- Feeds the four parallel coils of one motor phase from one lead: 8.3 A rms continuous, 25 A for seconds.
- Datum: motor axis. Four 1 mm pins at radius 44.8, 90° apart, soldered. Twenty other pins stand at that radius on a 15° pitch and must not be touched.
- Lead: 1.5 mm² stranded wire, running parallel to the axis at radius 35, 22.5° from one of the pins.
- Three of these are stacked, one for each phase. Their pins are offset by 30°, and the leads must come out side by side, 15° apart. One shape has to serve all three.
- Shelf: radii 37.5 to 45.7; round the leads it is open inward to radius 30.
- Height: the pins stand 4 mm above the shelf, shared by four conductors and three 0.4 mm papers.
- 15,000 yearly; cast in resin.

Even if all the current went one way round, a section of 3 × 0.6 mm would carry 8.3 / 1.8 = 4.6 A/mm², and in fact it splits. So I stamp a flat ring from 0.6 mm copper strip, 78 mm inside and 84 outside, and tin it for soldering. It passes the foreign pins with 2.3 mm to spare.

Four forks with open 1.1 mm slots slip over the pins.

For the lead, a tab 4.4 mm wide reaches inward to radius 35, with a 1.9 mm hole for the bare strands. Its angle makes one shape do for three phases. The tab stands 22.5° to one side of a fork, and turning the ring over puts it on the other side. With one ring face up and two face down, the three tabs gather at 15° spacing although the pins are 30° apart.

The model, in CadQuery:

```python
"""Phase ring."""

import cadquery as cq

TEETH = 12
PIN_D = 1
PIN_AT = 44.8
BUS_ID, BUS_OD, BUS_T, FORK_W, FORK_OUT, SOLDER_GAP = 78, 84, 0.6, 3, 45.4, 0.05
TAB_AT = 35
TAB_W = 4.4
TAB_HOLE = 1.9
HALF_PITCH = 180 / TEETH
TAB_ANGLE = 1.5 * HALF_PITCH


def bus_ring(forks):
    """A flat ring whose forks stand on the terminal pins."""
    ring = cq.Workplane("XY").circle(BUS_OD / 2).circle(BUS_ID / 2).extrude(BUS_T)
    fork = cq.Workplane("XY").rect(2 * FORK_W, FORK_W).extrude(BUS_T).edges("|Z").fillet(0.4).val()
    prongs = (
        cq.Workplane("XY")
        .polarArray(FORK_OUT - FORK_W, 0, 360, forks)
        .eachpoint(lambda loc: fork.moved(loc))
    )
    slot_w = PIN_D + 2 * SOLDER_GAP
    slots = (
        cq.Workplane("XY")
        .polarArray(PIN_AT + 1, 0, 360, forks)
        .slot2D(2 + slot_w, slot_w)
        .extrude(BUS_T)
    )
    return ring.union(prongs).cut(slots)


def make_phase_ring():
    """Joins the starts of one phase's four coils; its lead is soldered into the tab."""
    tab = (
        cq.Workplane("XY")
        .transformed(rotate=(0, 0, TAB_ANGLE))
        .moveTo(TAB_AT + 2, 0)
        .slot2D(4 + TAB_W, TAB_W)
        .moveTo(TAB_AT, 0)
        .circle(TAB_HOLE / 2)
        .extrude(BUS_T)
    )
    return bus_ring(TEETH // 3).union(tab)


result = make_phase_ring()
```
